A small brushed motor drives the first wheel of a servo's gear train. Design the gear on its shaft; heights are from the motor's mounting face.

- Shaft: 2 mm across, ending at 4.4 mm, with a 2.03 mm knurl from 1.8 to 4 mm. The motor's front boss ends at 1.5 mm.
- Mating wheel: acetal, 61 teeth, module 0.4, 20 degrees, 24.8 mm over the tips, with its face from 2.05 to 3.55 mm. Centre distance 14.2 mm, reduction 6.1:1.
- The motor goes in with the gear already fitted, through a hole of 6.2 mm. There is a ceiling at 5.2 mm.
- 17.5 mN m at stall, 14,000 rpm free, both directions, greased.
- 20,000 a year.

A reduction of 6.1 from 61 teeth asks for ten. A standard ten-tooth gear at 20 degrees would be undercut, so the profile is shifted by 0.45 module; about 0.42 is needed. Full-height tips would then measure 5.16 mm and come almost to a point, so they are cut down to 5 mm, where they are 0.16 mm wide. They pass the 6.2 mm hole.

The tooth force at stall is only 17.5 / 2 = 8.8 N, but the gear turns at 14,000 rpm and must grip a thin shaft. Brass does both, and runs well against acetal. The blank is turned and reamed from bar, and the teeth are hobbed on that bore, so they run true to it.

Between root and bore 0.68 mm of metal remains, which the knurl's 0.03 mm press fit stretches. The face is 2.4 mm, wider than the wheel's 1.5 mm, so the mesh stays full if the gear is pressed on a little high or low. A 0.3 mm chamfer starts it on the shaft.

The model, in OpenSCAD:

```openscad
// Pinion. z = 0 is its lower end, which sits 1.8 mm above the motor's mounting face.

$fn = 96;
eps = 0.01;

// The first stage; tip diameters are (pinion, wheel)
gear_module = 0.4;
teeth = 10;
pressure_angle = 20;
centres = 14.2;
shift = 0.45;
tip_d = [5, 24.8];
clearance = 0.12;
thinning = 0.06;  // twice the thinning is the backlash

PINION_FACE = 2.4;
EDGE_BREAK = 0.3;
MOTOR_SHAFT_D = 2;

flank_steps = 16;
root_steps = 24;

function polar(radius, angle) = radius * [cos(angle), sin(angle)];
function involute(angle) = tan(angle) - angle * PI / 180;

base_r = gear_module * teeth / 2 * cos(pressure_angle);
tip_r = tip_d[0] / 2;
root_r = centres - tip_d[1] / 2 - clearance;
step = 360 / teeth;
base_half = (PI / 2 + 2 * shift * tan(pressure_angle) - thinning / gear_module) / teeth
    + involute(pressure_angle);  // radians

// The length of the string that draws the involute, at a radius.
function unwound(radius) = sqrt(max(pow(radius, 2) - pow(base_r, 2), 0));

function flank(string, middle, side) =
    polar(norm([base_r, string]),
          middle + side * (base_half - involute(atan(string / base_r))) * 180 / PI);

// The root's arc touches both flanks of its gap.
function root_round(r = 0, rounds = 20) =
    rounds == 0 ? r :
    root_round((r + base_r * (PI / teeth - base_half
        + involute(atan(unwound(root_r + r) / base_r)))) / 2, rounds - 1);

round_r = root_round();
round_centre = root_r + round_r;
round_half = asin(base_r / round_centre);  // half the angle that the arc spans
foot = max(unwound(round_centre) - round_r, 0);
strings = [for (k = [0 : flank_steps])
    sqrt(pow(foot, 2) + (pow(unwound(tip_r), 2) - pow(foot, 2)) * k / flank_steps)];

// Involute teeth with one round arc at each root. A tooth points in the direction toward.
module gear_outline(toward) {
    polygon([
        for (k = [0 : teeth - 1])
            let (middle = toward + k * step, gap = middle + step / 2)
            each concat(
                [for (string = strings) flank(string, middle, -1)],
                [for (i = [flank_steps : -1 : 0]) flank(strings[i], middle, 1)],
                [for (i = [1 : root_steps - 1])
                    polar(round_centre, gap)
                    + polar(round_r, gap + 180 + round_half * (1 - 2 * i / root_steps))]
            )
    ]);
}

// The chamfer at the mouth of a hole that opens downward.
module lead_in(d, size) {
    translate([0, 0, -eps])
        cylinder(h = 2 * size + eps, r1 = d / 2 + size + eps, r2 = d / 2 - size);
}

difference() {
    linear_extrude(PINION_FACE) gear_outline(90);
    translate([0, 0, -eps]) cylinder(h = PINION_FACE + 2 * eps, d = MOTOR_SHAFT_D);
    lead_in(MOTOR_SHAFT_D, EDGE_BREAK);
}
```
